- Sits on the fixed shaft of a motor roller, between a side plate and the inner ring of the roller's end bearing, and sets where the roller stands.
- Plate face to bearing face: 35.5 mm.
- Shaft: 14.97 mm. The plate's hole is 15.3 mm.
- The bearing's inner ring is 20.4 mm across at its face.
- A cover turns round the spacer at up to 800 rpm; its smallest bore is 24 mm.
- A nut outside the plate clamps the whole stack with 8 kN. The stack must not settle, since the motor's 4.5 N m reverses all day.
- 1,500 a year.

With 8 kN through a thin ring that mustn't settle, steel is the safe choice. Free-cutting 11SMnPb30 bar is quick to drill and part off, and the second end is faced in a collet to bring the length to 35.5 mm with square ends.

- The outside is 20 mm. It stays within the 20.4 mm inner ring, so it can't touch the seal, and leaves 2 mm all round to the turning cover.
- The bore is 15.25 mm, loose on the shaft, because the end faces do the locating.
- All four edges are broken by 0.3 mm. That leaves 98 mm² of contact at each end, or 81 MPa, which the sheet-steel plate can bear too.

It is blackened against rust, a layer too thin to matter in a clamped stack.

The model, in build123d:

```python
"""Shaft spacer. Between the near web and the end bearing's inner ring."""

from build123d import *

WEB_Y = 220  # inner face of each side plate
ROLLER_L = 435
END_Y = ROLLER_L / 2
GROOVED_HEAD = 33
BEARING_W = 9
NEAR_BEARING_Y = GROOVED_HEAD + BEARING_W - END_Y
SHAFT_SPACER_D, SHAFT_SPACER_BORE, SHAFT_SPACER_L = 20, 15.25, WEB_Y + NEAR_BEARING_Y - BEARING_W
MOUTH = 0.3


def steps(*lands):
    """Corners (r, z) of a stepped round face, from lands (diameter, from, to)."""
    return [(d / 2, z) for d, z0, z1 in lands for z in (z0, z1)]


def half_section(outside, inside=None, chamfers=()):
    """Half section of a turned piece, with its lead-ins at the corners (diameter, z, size)."""
    inside = inside or [(0, outside[0][1]), (0, outside[-1][1])]
    with BuildSketch() as section:
        Polygon(*outside, *reversed(inside), align=None)
        for d, z, size in chamfers:
            chamfer(section.vertices().sort_by_distance((d / 2, z))[0], size)
    return section.sketch


with BuildPart() as spacer:
    with BuildSketch(Plane.XZ):
        add(half_section(steps((SHAFT_SPACER_D, 0, SHAFT_SPACER_L)), steps((SHAFT_SPACER_BORE, 0, SHAFT_SPACER_L)),
                         [(d, z, MOUTH) for d in (SHAFT_SPACER_D, SHAFT_SPACER_BORE) for z in (0, SHAFT_SPACER_L)]))
    revolve(axis=Axis.Z)

result = spacer.part
```
